Background: the lower frame of a prosthetic knee is a box of two upright side plates with a floor. This is the floor. Positions count from the knee's vertical axis, x forward and y sideways.

What meets it:
- Above: side plates 8 mm thick, inner faces 32 mm apart, from x = −26 to 25. Cross pins join them higher up. Each plate has M5 threads at x = ±11 and a 4 mm dowel hole at x = −19, all at y = ±20.
- Below: a steel guide with a 34 × 53 mm flange, held by the same four M5 screws.
- Through the middle: a cylinder of 31 mm with a 33 mm lip, 2 mm high, which enters from below and must end flush.
- Two 6 mm rods that slide 4 mm at each step, at x = 22.5 and −28. Each needs a bronze bush, 8 mm outside and at least 6 mm long.

The guide passes about 220 N m of bending into the side plates. Fifty are needed a year. Low mass matters.

The floor lies clamped between flange and side plates, so the screws' pull goes straight through it and the plate works mainly in compression. That allows aluminium 7075, milled from plate, tumbled and anodised.

It is 8 mm thick, which gives the guide bushes 8 mm of length. The outline is 53 mm wide, like the flange, and follows the side plates with 1 mm to spare at front and rear. From the corners its ends taper out to the two rods, in lugs of 6.5 mm radius that leave 2.5 mm round each bush. A full rectangle of that length would add mass and carry nothing.

The central bore is 31 mm, with a 33.5 mm recess, 2 mm deep, for the lip. The flange then traps the cylinder without a fastener. The wall between this bore and the front bush is 3 mm, and 1.75 mm beside the recess. The cross pins hold the sides parallel, and a dowel pressed in for each at x = −19 locates the pair, so the M5 holes can be 5.5 mm clearance.

The model, in OpenSCAD:

```openscad
// Carrier base.

$fn = 96;

GAP = 1;  // between neighbouring parts, from the knee's middle out to the side plate
REAR_LINK_T = 16;
ROCKER_T = 6;
SIDE_T = 8;
ROCKER_Y = REAR_LINK_T / 2 + GAP;
SIDE_Y = ROCKER_Y + ROCKER_T + GAP;
LEAD = 0.3;  // lead-in of bores
EDGE = 0.5;  // play of the lip in its recess, on the diameter
CLEARANCE_5 = 5.5;
DOWEL_SEAT_D = 3.98;
BASE_T = 8;
BASE_W = 53;
SIDE_REAR = -26;
SIDE_FRONT = 25;
GUIDE_X = [22.5, -28];
BASE_LUG_R = 6.5;
BASE_CORNER = 2;
FRAME_SCREW_X = 11;
FRAME_DOWEL_X = -19;
FRAME_SCREW_Y = SIDE_Y + SIDE_T / 2;
CUP_D = 31;
CUP_LIP_D = 33;
CUP_LIP_T = 2;
GUIDE_BUSH_D = 8;
eps = 0.01;

FRAME_SCREWS = [for (i = [-1, 1], j = [-1, 1]) [i * FRAME_SCREW_X, j * FRAME_SCREW_Y]];

// The face inside a line drawn taut round the circles.
module outline(circles) {
    hull()
        for (c = circles)
            translate([c[0], c[1]]) circle(r = c[2]);
}

// A fitted bore with its lead-in, down from z = 0.
module seat(d, depth, through = false) {
    end = through
        ? [[d / 2, LEAD - depth], [d / 2 + LEAD, -depth],
           [d / 2 + LEAD, -depth - eps], [0, -depth - eps]]
        : [[d / 2, -depth], [0, -depth]];
    rotate_extrude()
        polygon(concat([[0, eps], [d / 2 + LEAD, eps], [d / 2 + LEAD, 0], [d / 2, -LEAD]], end));
}

module from_below(x, y, z = 0) {
    translate([x, y, z]) rotate([180, 0, 0]) children();
}

front = SIDE_FRONT + 1 - BASE_CORNER;
rear = SIDE_REAR - 1 + BASE_CORNER;
y = BASE_W / 2 - BASE_CORNER;

difference() {
    linear_extrude(BASE_T)
        outline([[front, -y, BASE_CORNER], [GUIDE_X[0], 0, BASE_LUG_R], [front, y, BASE_CORNER],
                 [rear, y, BASE_CORNER], [GUIDE_X[1], 0, BASE_LUG_R], [rear, -y, BASE_CORNER]]);
    translate([0, 0, BASE_T]) seat(CUP_D, BASE_T);
    from_below(0, 0) seat(CUP_LIP_D + EDGE, CUP_LIP_T);
    for (x = GUIDE_X)
        translate([x, 0, BASE_T]) seat(GUIDE_BUSH_D, BASE_T, true);
    for (way = [-1, 1])
        translate([FRAME_DOWEL_X, way * FRAME_SCREW_Y, BASE_T]) seat(DOWEL_SEAT_D, BASE_T, true);
    for (p = FRAME_SCREWS)
        translate([p[0], p[1], -eps]) cylinder(h = BASE_T + 2 * eps, d = CLEARANCE_5);
}
```
